Lower half of the camera case under a toy quadcopter's nose. Datum: floor, craft's middle line, nose to +y; mm.
- Recorder board: 25 x 20 x 0.8, its corners rounded to a radius of 1, centred at y = 32.45. Under its right edge is a card socket, 11.5 x 12.6 x 1.5, that can carry it.
- Lens barrel: 6 across, pointing forward at z = 19.5, with its end at y = 45.2.
- Card: 11 wide and 1 thick, underside at z = 14.15, centred at y = 33.6. It slides out to the right and must be reached with the case closed.
- Upper half of the case: meets at z = 19.5, with spigots 3.35 across and 0.8 long at (±15.7, 24.6). Tapping screws of 1.7 pass up through them.
- The battery door behind it swings down about a hinge at y = 19, z = 22, and may stop against it.
- Keep at least 10 off the floor.
- 50,000 a year, preferably without mould slides.

The card slot is the awkward feature, since a hole in a side wall would normally need a slide. I run it down through the edge of the floor instead, so that the mould forms it in its opening direction. It is 12 mm wide for the 11 mm card.

The tray is PP with 0.8 mm walls and 1.5 degrees of draft, 27.3 mm wide and 22.3 mm long. Its underside is at z = 13 mm. The board lies on its own card socket at the right and on a 1.5 mm high rib at the left, so it sits level with about 0.2 mm to each side wall.

The screw lugs stand outside the walls and leave the whole inside to the board. Each has a 3.5 mm recess for the upper half's spigot. Half a ring, 8.8 mm across, surrounds the lens notch. It shields the barrel and stiffens the front wall where it is cut.

CAD program (FreeCAD, mm):

```python
"""Camera tray."""

import math
import FreeCAD as App
import Part
from FreeCAD import Vector

WALL = 1.0
THIN = 0.7
COVER_WALL = 0.8
DRAFT, PLAY, LEAD_IN = 0.75, 0.15, 0.3
OVERRUN = 2  # a skin runs this far past its parting before it is trimmed
CLEAR_D = 1.9
BOSS_D = 3.5
SPIGOT_L = 0.8
CAMERA_W, CAMERA_REAR, CAMERA_FRONT, CAMERA_Z, CAMERA_SPLIT, CAMERA_CORNER_R = 27.3, 21.3, 43.6, 13, 19.5, 2
CAMERA_Y, CAMERA_FLOOR = (CAMERA_REAR + CAMERA_FRONT) / 2, CAMERA_Z + COVER_WALL
CAMERA_SCREWS = [(-15.7, 24.6), (15.7, 24.6)]
CAMERA_LUG_D = 5.2
CAMERA_LUG_Z = 17.7
CAMERA_DRAFT = 1.5
BEZEL_R = 4.4
MODULE_L = 20
BARREL_D = 6
BARREL_END = 45.2
CARD_SOCKET = (11.5, 12.6, 1.5)  # push-pull microSD socket, under the board at its right edge
MODULE_Z = CAMERA_FLOOR + CARD_SOCKET[2]
MODULE_REST_X = -9
CARD_W = 11
CARD_H = 1
CARD_Y = 33.6
CARD_Z = 14.15


def slope(degrees):
    return math.tan(math.radians(degrees))


def post(d, root, tip, x, y):
    """A boss or core pin that is d across at its tip, with draft toward its root."""
    length = abs(tip - root)
    return Part.makeCone(d / 2 + length * slope(DRAFT), d / 2, length, Vector(x, y, root), Vector(0, 0, tip - root))


def bore(d, mouth, end, x, y):
    """A straight hole with a lead-in at its mouth."""
    way = math.copysign(LEAD_IN, end - mouth)
    axis = Vector(0, 0, way)
    lead_in = Part.makeCone(d / 2 + LEAD_IN * 0.7, d / 2, LEAD_IN, Vector(x, y, mouth), axis)
    hole = Part.makeCylinder(d / 2, abs(end - mouth) - LEAD_IN, Vector(x, y, mouth + way), axis)
    return lead_in.fuse(hole)


def pad(width, length, root, tip, x=0, y=0):
    """A rib or pocket that is width by length at its tip, with draft toward its root."""
    ends = []
    for z, grow in ((root, abs(tip - root) * slope(DRAFT)), (tip, 0)):
        i, j = width / 2 + grow, length / 2 + grow
        corners = [Vector(x - i, y - j, z), Vector(x + i, y - j, z), Vector(x + i, y + j, z), Vector(x - i, y + j, z)]
        ends.append(Part.makePolygon(corners + corners[:1]))
    return Part.makeLoft(ends, True, True)


def rounded_rectangle(width, length, r, y, z):
    i, j = width / 2 - r, length / 2 - r
    centres = [Vector(i, y + j, z), Vector(-i, y + j, z), Vector(-i, y - j, z), Vector(i, y - j, z)]
    arcs = [Part.makeCircle(r, c, Vector(0, 0, 1), 90 * n, 90 * n + 90) for n, c in enumerate(centres)]
    edges = []
    for arc, following in zip(arcs, arcs[1:] + arcs[:1]):
        edges += [arc, Part.makeLine(arc.Vertexes[-1].Point, following.Vertexes[0].Point)]
    return Part.Wire(edges)


def camera_skin(depth):
    """The case's tray at depth under the skin."""
    sections = []
    for z in (CAMERA_SPLIT + OVERRUN, CAMERA_Z + depth):
        lean = depth + (CAMERA_SPLIT - z) * slope(CAMERA_DRAFT)
        sections.append(rounded_rectangle(CAMERA_W - 2 * lean, CAMERA_FRONT - CAMERA_REAR - 2 * lean,
                                          CAMERA_CORNER_R - lean, CAMERA_Y, z))
    return Part.makeLoft(sections, True, True)


def barrel_notch():
    return Part.makeCylinder(BARREL_D / 2 + PLAY, 4 * WALL, Vector(0, CAMERA_FRONT - 2 * WALL, CAMERA_SPLIT), Vector(0, 1, 0))


def bezel():
    """A ring round the lens, half on the lid and half on the tray, that shields it and stiffens the notched wall."""
    start, shoulder = CAMERA_FRONT - COVER_WALL / 2, BARREL_END - LEAD_IN
    ring = Part.makeCylinder(BEZEL_R, shoulder - start, Vector(0, start, CAMERA_SPLIT), Vector(0, 1, 0))
    tip = Part.makeCone(BEZEL_R, BARREL_D / 2, LEAD_IN, Vector(0, shoulder, CAMERA_SPLIT), Vector(0, 1, 0))
    return ring.fuse(tip)


def card_slot():
    return pad(2.5 * WALL, CARD_W + 1, CAMERA_Z - 1, CARD_Z + CARD_H + LEAD_IN, CAMERA_W / 2, CARD_Y)


tray = camera_skin(0).fuse(bezel())
tray = tray.cut(Part.makeBox(60, 60, 10, Vector(-30, 0, CAMERA_SPLIT)))
# two screw lugs outside the wall, which leave the inside to the recorder board
for x, y in CAMERA_SCREWS:
    tray = tray.fuse(post(CAMERA_LUG_D, CAMERA_SPLIT, CAMERA_LUG_Z, x, y)).removeSplitter()
for x, y in CAMERA_SCREWS:
    tray = tray.cut(post(CLEAR_D, CAMERA_LUG_Z, CAMERA_SPLIT, x, y))
    tray = tray.cut(bore(BOSS_D, CAMERA_SPLIT, CAMERA_SPLIT - SPIGOT_L, x, y))
for tool in (camera_skin(COVER_WALL), barrel_notch(), card_slot()):
    tray = tray.cut(tool)
# the board lies on its card socket and on this rib
tray = tray.fuse(pad(THIN, MODULE_L - 4, CAMERA_FLOOR, MODULE_Z, MODULE_REST_X, CAMERA_Y))

result = tray.removeSplitter()
Part.show(result)
```
